This side plate joins floor, foam and brow at the starboard bow of an underwater vehicle; 12 are needed a year. With x forward from the stern and z up from the underside, its inner face lies 810 mm from the centreline and nothing may pass 850. M12 screws enter floor beams at x 1685 and 2270 (z 49 and 85), a strap at (1985, 409) and a beam at (2030 and 2080, 1007.5). The brow's 15 mm side plate starts at x 2431, or at 2286 above z 2001, and takes M12 screws at (2473, 1457), (2495, 1630), (2495, 1667) and (2505, 1903). Foam bolts at (2022, 1135), (2260, 1355) and (2340, 1905) carry sleeves 24 across and 20 long under 66 mm washers; at depth the foam draws 4 mm inward and slides 7. Keep clear of a thruster mouth, 460 across, centred at (1826, 762) and 640 mm from the centreline; it faces aft and outward at 45 degrees, so from the side it is 325 wide and reaches x 1989. Keep clear too of the next side plate, which ends at x 1557 at the base and whose rail, from z 343 to 475, ends at x 1923 to 1954, and of the side panel above z 1210, whose front edge runs from (2058, 1210) to (2250, 2000).

Three things meet here: fixed screws, foam that moves, and a brow plate that must stay within 850. One 40 mm plate of 6061 fills the depth allowed and is routed to shape, then painted against the sea.

M12 heads are 12 high, so their counterbores are 14 deep. At the foam bolts the holes are 40 across, which gives each sleeve 8 mm all round. The metal under the washer is 15 thick against a 20 mm sleeve, so the foam can draw in by 5 mm before the washer touches.

From x 2430 the plate is halved to a 20 mm tongue, tapped M12. The brow plate lies on it and ends 5 mm inside the outer face.

The post leans 13 degrees forward, which carries its edge past the thruster's mouth. A 30 mm deep pocket in the back saves mass; it stops 25 mm short of the tongue. Three panels of crossed ribs are sunk into the outer face, with cells 18 deep.

The model, in build123d:

```python
"""Bow post starboard, drawn flat: x forward from the stern, y up (the brief's z), z outward from the inner face."""

import math
from functools import cache
from build123d import *

PLATE = 40
BASE = 25
SILL = 122
RAIL_LOW = 343
RAIL_TOP = 475
WAIST = 1205
TOP = 2000
RAIL_MID = (RAIL_LOW + RAIL_TOP) / 2
LEAN = 13  # every post leans forward
SEAM = 1
GATE_POST = (1420, 1557)
BOW_POST = (1851, 2033)
TOE, HORN_SEAM, NOSE, TONGUE_END = 2300, 2430, 2895, 2525
TONGUE = 20
SLOT, EDGE = 26, 6
LATTICE_X, LATTICE_WIDTH, LATTICE_RIB = 1910, 66, 6
LATTICES = ((125, 350, 3), (490, 755, 4), (885, 1160, 4))  # from, to, crosses
STRAP_RECESS, TOE_RECESS = (30, 36, 5), (55, 8)  # length, height and depth; length and depth
BACK_POCKET, BACK_CORNER = 30, 25  # depth and corner radius of the lightening pockets that face the foam
TIE_LEVELS = [low + 12 for low, _, _ in LATTICES[1:]]  # cable ties pass through the lowest cells of the upper panels
SUNK = 14
WASHER_D = 66
SLEEVE_D = 24
SLEEVE = 20
FLOAT = 8
FRAME_FLOAT = 5
FLOAT_HOLE, WASHER_SEAT = SLEEVE_D + 2 * FLOAT, WASHER_D + 2 * FLOAT
LOW_ROW = 1135
HIGH_ROW = 1905
BOW_BOLTS = [(2022, LOW_ROW), (2260, 1355), (2340, HIGH_ROW)]
HORN_SCREWS = [(2473, 1457), (2495, 1630), (2495, 1667), (2505, 1903)]
FLOOR_BEAMS = (120, 410, 760, 1262, 1500, 1685, 2270)
BEAM_TOP = 110
BEAM_SCREWS = (49, 85)
DECK_PLATE = 20
DECK = BEAM_TOP + DECK_PLATE
STRAPS = (585, 1203, 1940)
STRAP_PITCH = 90
UPPER_BEAM = 25
FORE_BEAM_SCREWS = (2030, 2080)
COURSES = (825, 1020, 1205, 1390, 1575, 1760, 1945)  # levels of the foam's slabs; the upper beam's top is at the second
BEAM_LEVEL = COURSES[1] - UPPER_BEAM / 2
CLEAR = {3: 3.4, 4: 4.5, 5: 5.5, 6: 6.6, 8: 9, 10: 11, 12: 13.5, 16: 17.5}
CUT = Mode.SUBTRACT


def outline(*corners):
    """A face through corners (x, y), or (x, y, r) where the corner is rounded."""
    points, runs = [Vector(*c[:2]) for c in corners], []
    for k, (corner, here) in enumerate(zip(corners, points)):
        back, on = (points[k - 1] - here).normalized(), (points[(k + 1) % len(points)] - here).normalized()
        r, half = (*corner, 0)[2], math.radians(back.get_angle(on)) / 2
        runs.append([here + back * r / math.tan(half), here + (back + on).normalized() * (r / math.sin(half) - r), here + on * r / math.tan(half)] if r else [here])
    return closed(runs)


def lobes(*circles):
    """The face inside a belt that runs anticlockwise round circles (x, y, r); a negative r is a hollow."""
    normals = [math.atan2(b[1] - a[1], b[0] - a[0]) - math.acos((a[2] - b[2]) / math.dist(a[:2], b[:2])) for a, b in zip(circles, circles[1:] + circles[:1])]
    runs = []
    for k, (x, y, r) in enumerate(circles):
        sweep = (normals[k] - normals[k - 1]) % math.copysign(math.tau, r)
        runs.append([Vector(x + r * math.cos(normals[k - 1] + sweep * t), y + r * math.sin(normals[k - 1] + sweep * t)) for t in (0, 0.5, 1)])
    return closed(runs)


def closed(runs):
    """Corners and three-point arcs, joined by straight lines."""
    edges = []
    for run, after in zip(runs, runs[1:] + runs[:1]):
        if len(run) == 3:
            edges.append(Edge.make_three_point_arc(*run))
        if (run[-1] - after[0]).length > 1e-6:
            edges.append(Edge.make_line(run[-1], after[0]))
    face = Face(Wire(edges))
    return face if face.normal_at().Z > 0 else -face


def oblong(x0, x1, y0, y1, r=0):
    return outline((x0, y0, r), (x1, y0, r), (x1, y1, r), (x0, y1, r))


def centred(length, width, r=0):
    return oblong(-length / 2, length / 2, -width / 2, width / 2, r)


def slot(a, b, width=SLOT):
    return lobes((*a, width / 2), (*b, width / 2))


def pad(faces, start, end, plane=Plane.XY, mode=Mode.ADD):
    """Extrudes a sketch, or several, from start to end along the plane's normal."""
    extrude([plane.offset(start) * f for f in (faces if isinstance(faces, list) else [faces])], amount=end - start, dir=plane.z_dir, mode=mode)


def pocket(faces, start, end, plane=Plane.XY):
    pad(faces, start, end, plane, CUT)


def boss(d, start, end, spots=((0, 0),), plane=Plane.XY, mode=Mode.ADD):
    with Locations(plane.offset((start + end) / 2)), Locations(*spots):
        Cylinder(d / 2, abs(end - start), mode=mode)


def holes(d, start, end, spots=((0, 0),), plane=Plane.XY):
    boss(d, start, end, spots, plane, CUT)


def lean(x, z, *radius):
    """The point at height z on the leaning edge that starts from x at the base."""
    return (x + (z - BASE) * math.tan(math.radians(LEAN)), z, *radius)


def floor_screws(*beams):
    return [(FLOOR_BEAMS[k], z) for k in beams for z in BEAM_SCREWS]


def strap_screw(k, end):
    return (STRAPS[k] + end * STRAP_PITCH / 2, RAIL_MID)


BOW_SCREWS = floor_screws(5, 6) + [strap_screw(2, 1)] + [(x, BEAM_LEVEL) for x in FORE_BEAM_SCREWS]
STRAP_SCREWS = [strap_screw(k, end) for k in range(len(STRAPS)) for end in (-1, 1)]


def side_holes(screws, bolts=()):
    """Counterbores for the M12 frame screws, those of the rail straps in shallow recesses, and for the M16 foam bolts with their wide washers."""
    if recesses := [Pos(*spot) * centred(*STRAP_RECESS[:2], 9) for spot in screws if spot in STRAP_SCREWS]:
        pocket(recesses, PLATE - STRAP_RECESS[2], PLATE)
    holes(CLEAR[12], 0, PLATE, screws)
    holes(20, PLATE - SUNK, PLATE, screws)
    if bolts:
        holes(FLOAT_HOLE, 0, PLATE, bolts)
        holes(WASHER_SEAT, SLEEVE - FRAME_FLOAT, PLATE, bolts)


def round_edges(plate):
    fillet(plate.faces().sort_by(Axis.Z)[-1].edges(), EDGE)


def back_pocket(*corners):
    pocket(outline(*[(*corner, BACK_CORNER) for corner in corners]), 0, BACK_POCKET)


def rail_slot(x0, x1, z=RAIL_MID, width=SLOT):
    return slot((x0 + width / 2, z), (x1 - width / 2, z), width)


def lattice(z0, z1, crosses):
    """A panel of the bow post, and the cells between its crossed ribs."""
    x0, x1, step = LATTICE_X, LATTICE_X + LATTICE_WIDTH, (z1 - z0) / crosses
    corners = [lean(x0, z0), lean(x1, z0), lean(x1, z1), lean(x0, z1)]
    with BuildSketch() as cells:
        add(outline(*corners))
        for k in range(crosses):
            for a, b in ((x0, x1), (x1, x0)):
                add(slot(lean(a, z0 + k * step), lean(b, z0 + (k + 1) * step), LATTICE_RIB), mode=CUT)
        fillet(cells.vertices(), 3.5)
    return outline(lean(x0 - 2, z0 - 2, 6), lean(x1 + 2, z0 - 2, 6), lean(x1 + 2, z1 + 2, 6), lean(x0 - 2, z1 + 2, 6)), list(cells.faces())


@cache
def make_bow_post_starboard():
    edge, panels = GATE_POST[1] + SEAM, [lattice(*row) for row in LATTICES]
    with BuildPart() as post:
        pad(outline(lean(edge, BASE), (TOE, BASE, 10), (TOE, 130, 20), lean(BOW_POST[1], 130, 70), lean(BOW_POST[1], 700, 2500), (2300, 1060, 1200), (HORN_SEAM, 1320),
                    (TONGUE_END, 1470, 30), (TONGUE_END, TOP, 10), (2283, TOP), (2082, WAIST, 55), (1945, WAIST, 8), (1945, 1050, 60), lean(BOW_POST[0], 905, 190),
                    lean(BOW_POST[0], SILL, 25), lean(edge, SILL)), 0, PLATE)
        round_edges(post)
        pocket(oblong(HORN_SEAM, NOSE, WAIST, TOP), TONGUE, PLATE)  # half lap for the brow's side plate
        pocket([panel for panel, _ in panels], PLATE - 5, PLATE)
        pocket([cell for _, cells in panels for cell in cells], PLATE - 18, PLATE)
        pocket([rail_slot(lean(LATTICE_X + 14, z)[0], lean(LATTICE_X + 52, z)[0], z, 16) for z in (376, 452, 783, 850)], PLATE - SUNK, PLATE)
        pocket(oblong(TOE - TOE_RECESS[0], TOE, BASE, DECK), PLATE - TOE_RECESS[1], PLATE)
        holes(9, 0, PLATE, [lean(LATTICE_X + LATTICE_WIDTH / 2, z) for z in TIE_LEVELS])
        back_pocket((2160, 1415), (2405, 1415), (2405, 1845), (2270, 1845))
        side_holes(BOW_SCREWS, BOW_BOLTS)
        holes(12, 0, TONGUE, HORN_SCREWS)
    return post.part


result = make_bow_post_starboard()
```
